A long, slim air cylinder is held at both ends above a 30 mm square bar, and each end needs the same support: 400 a year in all. The bar's end face has two M5 threads, 16 mm apart on its horizontal centre line. The cylinder's axis is 30 mm above that line. It has a threaded nose at each end, M22 x 1.5 and 20 mm long, which takes a nut 32 mm across flats and 11 thick. Between the shoulders behind these noses it is 2 mm shorter than the bar, to take up the tolerance: the front nut is tightened, the rear one only run up to its plate. In normal use the cylinder pushes with 41 N, but if its regulator fails it could reach 188 N. It works indoors, under a cover.

Two hole patterns 30 mm apart in one plane call for a flat plate. I laser-cut it from 5 mm S235 and zinc it. Plate and nut together take 16 of the nose's 20 mm; at the rear the 2 mm gap makes it 18. The rear nut must not be tightened, or it bends its plate into that gap; thread locker keeps it in place.

The plate is 36 x 66 mm. The nose hole is 22.3 mm and has almost 7 mm of metal round its top and sides. The nut's lowest corner stays about 7 mm above the M5 heads, so both can be turned.

The front plate takes the whole push, which draws it against the bar's end. A jam on the return stroke is worse: it forces the plate away from the bar and bends it over the bar's screws. At that line the two 5.5 mm holes leave 25 mm of width. Even 188 N gives 188 × 30 / (25 × 5²/6) = 54 MPa, against a yield of 235, so a failed regulator does the plate no harm. The plate is symmetrical left to right and fits either end.

The part in build123d (millimetres):

```python
"""Cylinder plate."""

from build123d import *

X, Y, Z = Vector(1, 0, 0), Vector(0, 1, 0), Vector(0, 0, 1)
ORIGIN = (0, 0, 0)
BOTH = FRONT, REAR = -1, 1
CUT = Mode.SUBTRACT
CLEAR = {3: 3.4, 4: 4.5, 5: 5.5, 6: 6.6, 8: 9, 10: 11}
WIDTH_Z = 885
PUSH_Z = 915
MOUNT_T = 5
MOUNT_W = 36
MOUNT_SCREWS = 16
NOSE_D = 22


def at(point, way=Z, across=None):
    """A place whose z points along way and whose x points along across."""
    if across is None:
        across = Y if abs(Vector(way).X) > 0.9 else X
    return Plane(Vector(point), across, way).location


def pair(pitch, centre=ORIGIN, along=X):
    return [Vector(centre) + along * (s * pitch / 2) for s in BOTH]


def rods(d, points, way, length, mode=Mode.ADD):
    with Locations(*[at(p, way) for p in points]):
        Cylinder(d / 2, length, align=(Align.CENTER, Align.CENTER, Align.MIN), mode=mode)


def holes(d, points, way, depth):
    rods(d, points, way, depth, CUT)


def slab(place, w, h, r, length, mode=Mode.ADD):
    """A rounded rectangle, extruded from a place."""
    with BuildSketch(place) as outline:
        RectangleRounded(w, h, r)
    extrude(outline.sketch, length, mode=mode)


rise = PUSH_Z - WIDTH_Z
with BuildPart() as p:
    slab(at((0, 0, rise / 2), X), MOUNT_W, MOUNT_W + rise, 3, MOUNT_T)
    holes(NOSE_D + 0.3, [(0, 0, rise)], X, MOUNT_T)  # ISO 6432 nose, M22 x 1.5
    holes(CLEAR[5], pair(MOUNT_SCREWS, along=Y), X, MOUNT_T)

result = p.part
```
